A flat shuttle drives under stored pallets and lifts them 28 mm; this is the surface that touches them, and it rises 40 mm in all. It carries 1,500 kg on a 1,100 mm square pallet. From its centre, four lifting posts of 62 mm diameter stand at 270 mm across and 190 mm along, each with four M5 threads on a 51 mm circle. Two ribs welded under it run lengthwise, 366 mm from the centre. At each end of the shuttle a fixed cover, 680 mm wide, takes the last 165 mm of the 1,000 mm length and doesn't rise. The posts' tops rest 18.6 mm below the pallets, and at least 10 mm must stay free while driving. The lane leaves 930 mm of width. We build 40 a year.

Height is the scarce thing: 18.6 mm less 10 mm of running clearance leaves 8.6 mm for the deck. I use 6.35 mm S355 plate, which keeps 12 mm free; 9.5 mm plate would leave only 9 mm.

The outline is 796 x 1,000 mm with a notch at each end, 686 mm wide and 168 mm deep, so the deck rises past the fixed covers with 3 mm to spare. The four arms beside the covers still reach under the pallet's outer boards. Alone they would be too weak, and the ribs below stiffen them.

Sixteen countersunk M5 holes fix the deck to its posts with no head standing up to catch a pallet. Ribs and posts lie only 96 mm apart; the highest bending lies in the middle, where the plate spans 540 mm across between posts and no rib helps. With 14.7 kN spread evenly over the deck it is about 440 N m, or 100 MPa over the 664 mm between the notches, where S355 yields at 355 MPa, and the plate sags about 4 mm. A load that bears only on the pallet's middle could take it past yield, so stress and sag there should be checked under full load, and so should the bending between ribs and posts, which grows when a stiff pallet bears on the deck's long edges. One laser-cut blank needs only drilling and countersinking before the ribs are welded on.

The part in build123d (millimetres):

```python
"""Lifting deck."""

from build123d import *

def circle(diameter, count, start=0):
    return [tuple(Vector(diameter / 2, 0).rotate(Axis.Z, start + 360 * k / count))[:2] for k in range(count)]


Z = Vector(0, 0, 1)
T6 = 6.35
CLEAR = {3: 3.4, 4: 4.5, 5: 5.5, 6: 6.6, 8: 9, 10: 11, 12: 13.5, 16: 17.5, 20: 22, 24: 25}  # ISO 273
SUNK_HEAD = {5: (11.2, 3), 6: (13.44, 4)}  # ISO 10642: head, key
SHUTTLE_W = 796
SHUTTLE_L = 1000
SCREWS_AT = [(270, -190), (270, 190), (-270, 190), (-270, -190)]
BALL_NUT_BOLTS = circle(51, 4)
END_COVER = (680, 165)


def outline(points, radius=0):
    with BuildSketch() as sketch:
        with BuildLine():
            Polyline(*points, close=True)
        make_face()
        if radius:
            fillet(sketch.vertices(), radius)
    return sketch.sketch


def plate(sketch, thickness, z=0, mode=Mode.ADD):
    extrude(Plane.XY.offset(z) * sketch, thickness, dir=Z, mode=mode)


def countersink(points, z, thread=5, clear=CLEAR, sunk=0):
    """sunk: how far the heads lie under the face."""
    with Locations(*[(u, v, z) for u, v in points]):
        CounterSinkHole(clear[thread] / 2, SUNK_HEAD[thread][0] / 2 + sunk, counter_sink_angle=90)


notch, edge = END_COVER[0] / 2 + 3, SHUTTLE_L / 2 - END_COVER[1] - 3
half = [(SHUTTLE_W / 2, SHUTTLE_L / 2), (notch, SHUTTLE_L / 2), (notch, edge), (-notch, edge), (-notch, SHUTTLE_L / 2), (-SHUTTLE_W / 2, SHUTTLE_L / 2)]
with BuildPart() as deck:
    plate(outline(half + [(-x, -y) for x, y in half], 5), T6)
    countersink([(x + u, y + v) for x, y in SCREWS_AT for u, v in BALL_NUT_BOLTS], T6)

result = deck.part
```
